Background: a 5 mm bulkhead closes the front of a vessel's ballast compartments. Its edge alone is too thin to bond reliably or to seal a removable deck on. Design the piece that goes on its aft face.

- At the bulkhead the hull's outside is about 576 mm wide, 102 above the widest line and 164 below it; skin 2.5 mm.
- A 3 mm wall on the centre plane, running fore and aft, ends against this piece and must be bonded to it.
- The deck lands on a sponge seal 12 mm wide, squeezed from 6 to 4 mm, and is held by M5 screws no more than 100 mm apart across the vessel. The bulkhead's top edge reaches up to the deck and is its stop.
- At 0.03 bar the water pushes on the bulkhead with about 400 N.
- The compartments either side of the wall must stay as open as possible.
- Salt water; 12 pieces a year.

I make it a rim that follows the hull right round, in 12 mm phenolic laminate. The thickness equals the seal's width and gives the bond to the hull 12 mm of lap besides the bulkhead's own 5 mm. The deck isn't bonded, so some 0.75 m of edge along bottom and sides takes the 400 N, which is only about 0.03 MPa in shear.

A water jet cuts the whole outline in one go, and starts the windows from drilled holes so that the layers don't split. A laser would char laminate this thick, just where the adhesive has to hold. Along bottom and sides the rim is 13 mm wide and fits the skin at its fore face. The edge is cut square and the hull widens aft, so a wedge opens toward the aft face, to about 2 mm at the bottom and 1.3 mm at the sides. A gap-filling methacrylate must fill it, or the 12 mm of lap is lost. Along the top it stands 4 mm under the deck, which sets the squeeze of the seal once the deck rests on the bulkhead's edge, and 9 mm of material remains.

A 12 mm post on the centre plane joins top and bottom. The centre wall ends on it with room for adhesive on both sides, and the rest is left open.

Seven M5 threads lie at 0, 95, 180 and 250 mm either side, so the widest gap is 95 mm. They are tapped in a jig, each square to the curved deck.

The part in FreeCAD (millimetres):

```python
"""Nose landing, lying flat: X to port from the centre plane, Y up from the hull's widest line (the sheer), Z toward the bow.

Z = 0 is its aft face; the bulkhead lies against Z = 12. In the hull's lines x runs toward the bow, y to port and z up.
"""

import math
import FreeCAD as App
import Part
from FreeCAD import Vector

UP, DOWN = 1, -1
COARSE = {5: 0.8}
BOW_CAP_X, NOSE_SEAM, TAIL_SEAM, STERN_CAP_X = 1220, 900, -1780, -2510
STATIONS = [  # x, half breadth, depth below the sheer, crown above it
    (STERN_CAP_X, 186, 134, 62), (TAIL_SEAM, 277, 190, 112), (-700, 330, 233, 148),
    (200, 330, 231, 146), (NOSE_SEAM, 288, 164, 102), (BOW_CAP_X, 242, 96, 64)]
FULLNESS = 2.4  # power of the sections' superellipse
BAND, BAND_DRAFT = 15, 3  # the nearly upright strip either side of the sheer
SKIN = 2.5
BOND = 0.1
FRAME_T = 5
CARLIN_W = 12
BAY_Y = 138
LANDING_T = 12
LANDING_RIM = 13
SEAL_GAP = 4
SEAL_FOOT = 2


def polar(radius, degrees):
    return radius * math.cos(math.radians(degrees)), radius * math.sin(math.radians(degrees))


def spread(first, last, count):
    return [first + (last - first) * k / (count - 1) for k in range(count)]


def tapped(at, along, size, depth):
    """A thread, its core hole drilled three pitches deeper."""
    pitch = COARSE[size]
    r = (size - pitch) / 2
    end = depth + 3 * pitch
    thread = Part.makeCylinder(size / 2, depth + 1, at - along, along)
    core = Part.makeCylinder(r, end, at, along)
    tip = Part.makeCone(r, 0, 0.6 * r, at + along * end, along)
    return thread.fuse([core, tip])


LEAN = BAND * math.tan(math.radians(BAND_DRAFT))


def faired(x):
    """Half breadth, depth and crown of the outside at x, on the fair curve through the stations."""
    weights = [math.prod((x - o[0]) / (s[0] - o[0]) for o in STATIONS if o is not s) for s in STATIONS]
    return [sum(w * s[k] for w, s in zip(weights, STATIONS)) for k in (1, 2, 3)]


def lines(x, inset=0):
    return [v - inset * math.hypot(1, w - v) for v, w in zip(faired(x), faired(x + 1))]


def height(x, y):
    """z of the deck over a point."""
    half, _, crown = faired(x)
    return BAND + (crown - BAND) * (1 - (abs(y) / (half - LEAN)) ** FULLNESS) ** (1 / FULLNESS)


def girth(x, way, inset=0, count=25):
    """Points of a section, from the port band over deck or bottom to the starboard band."""
    half, depth, crown = lines(x, inset)
    points = []
    for angle in spread(0, 180, count):
        c, s = polar(1, angle)
        r = (abs(c) ** FULLNESS + abs(s) ** FULLNESS) ** (-1 / FULLNESS)
        points.append(Vector((half - LEAN) * r * c, way * (BAND + ((crown if way == UP else depth) - BAND) * r * s), 0))
    return points


def spline(points):
    curve = Part.BSplineCurve()
    curve.interpolate(Points=points, Parameters=[float(k) for k in range(len(points))])
    return curve.toShape()


def frame_face(x0, inset=SKIN + BOND / 2, thickness=FRAME_T):
    """What fits inside the hull between x0 and one thickness ahead."""
    x = min((x0, x0 + thickness), key=lambda x: sum(faired(x)))
    top, bottom, half = girth(x, UP, inset), girth(x, DOWN, inset), lines(x, inset)[0]
    starboard = Part.makePolygon([top[-1], Vector(-half, 0, 0), bottom[-1]])
    port = Part.makePolygon([bottom[0], Vector(half, 0, 0), top[0]])
    return Part.Face(Part.Wire([spline(top), *starboard.Edges, spline(bottom), *port.Edges]))


def landing_hole(x, y):
    """A deck screw's thread, square to the deck. Its mouth is lifted clear of the deck's slope and crown."""
    lift = 0.15 if abs(y) > BAY_Y else 0.03
    along_x = height(x + 0.5, y) - height(x - 0.5, y)
    along_y = height(x, y + 0.5) - height(x, y - 0.5)
    along = Vector(along_y, -1, along_x).normalize()
    at = Vector(y, height(x, y), LANDING_T / 2) + along * (SKIN + SEAL_GAP - lift)
    return tapped(at, along, 5, LANDING_RIM)


NOSE_FRAME_X = NOSE_SEAM - FRAME_T / 2
x = NOSE_FRAME_X - BOND - LANDING_T
screw_ys = (-250, -180, -95, 0, 95, 180, 250)
up = Vector(0, 0, LANDING_T)

# The top stands back for a hatch's seal
rim = frame_face(x, thickness=LANDING_T).extrude(up)
seal = frame_face(x + LANDING_T / 2, SKIN + SEAL_GAP, 0).extrude(up)
above = Part.makeBox(800, 400 - SEAL_FOOT, LANDING_T, Vector(-400, SEAL_FOOT, 0))
rim = rim.cut(above.cut(seal))

# A window either side of the carlin
inside = frame_face(x, SKIN + LANDING_RIM, LANDING_T).extrude(up)
carlin = Part.makeBox(CARLIN_W, 800, LANDING_T, Vector(-CARLIN_W / 2, -400, 0))
landing = rim.cut(inside.cut(carlin))

for y in screw_ys:
    landing = landing.cut(landing_hole(x + LANDING_T / 2, y))

result = landing
Part.show(result)
```
